Two straps hold each shoe in a walking exoskeleton, and every strap closes over the foot where its two halves meet; this tab is what the therapist grips to open and close it. It is sewn flat onto the back of a hook tape 64 mm long and 32 mm wide, lying lengthwise along the strap, and a 5 mm edge binding is sewn round its upper face. The tape itself is sewn to the strap's inner half and hooks onto the outer half. The narrower strap is 44 mm wide and the tab should not stand out beyond it, it is peeled by hand many times a day next to skin and clothing, and 400 are needed a year.

Peeling hook tape needs something to hold that has no hooks under it. So the tab is 88 mm long over a 64 mm tape, which leaves 12 mm free at each end. The fingers take the outer end, as the tape peels only from there; the other end is the same, so that the tab can be sewn on either way round.

Its width of 42 mm stays inside the 44 mm strap and leaves 5 mm of cloth beside the tape on each side. The corners have a 16 mm radius, so that they do not catch on clothing and the binding runs round them without a fold. 

I cut it flat from 3 mm padded cloth. That is stiff enough to lift as one piece and soft against the hand. It needs no holes or forming, and the sewing does the rest.

The model, in CadQuery:

```python
"""Strap tab."""

import cadquery as cq

TAB_T = 3

result = (
    cq.Workplane("XY")
    .rect(2 * 44, 2 * 21)
    .extrude(TAB_T)
    .edges("|Z")
    .fillet(16)
)
```
